- Lies in a serving robot's metal tray and keeps dishes from sliding or rattling.
- Datum: the middle of the tray's floor. The flat part measures 388 × 488 mm, with 60 mm corner radii; beyond its straight sides the metal curves up into lips, the lowest 8 mm above the floor. Screw heads in the floor are flush.
- It must take a canteen tray of 430 × 330 mm lying flat.
- Load: up to 10 kg of dishes, some of them hot.
- The hardest stop comes when the robot is nearly empty: 114 N of braking on 40 kg, or 2.9 m/s².
- Staff lift it out for the dishwasher, every day.
- Three per robot, 6,000 a year.

At 2.9 m/s² a dish slides unless its friction exceeds 2.9 / 9.8 = 0.3. Smooth coated metal can't promise that when wet; a rubbery sheet does better. Among those, silicone stands hot plates and daily dishwashing.

The mat is 2 mm thick, soft enough to quiet the dishes and to roll up, and well below the 8 mm lip, which still holds back a dish that does slide. It has no ribs or pattern that would collect food.

Its outline follows the flat floor, 0.2 mm inside it all round: 387.6 × 487.6 mm with 60 mm corners. So it stops just before the metal curves up and lies flat to its edge, and the lips keep it from wandering without glue. A canteen tray fits on it, corners included.

A steel-rule die stamps it from plain sheet, which needs no mould.

The part in CadQuery (millimetres):

```python
"""Tray mat."""

import cadquery as cq

TRAY_W, TRAY_L, TRAY_T, TRAY_R, MAT_T = 400, 500, 3, 60, 2

result = (
    cq.Workplane("XY")
    .rect(TRAY_W - 4 * TRAY_T - 0.4, TRAY_L - 4 * TRAY_T - 0.4)
    .extrude(MAT_T)
    .edges("|Z")
    .fillet(TRAY_R)
)
```
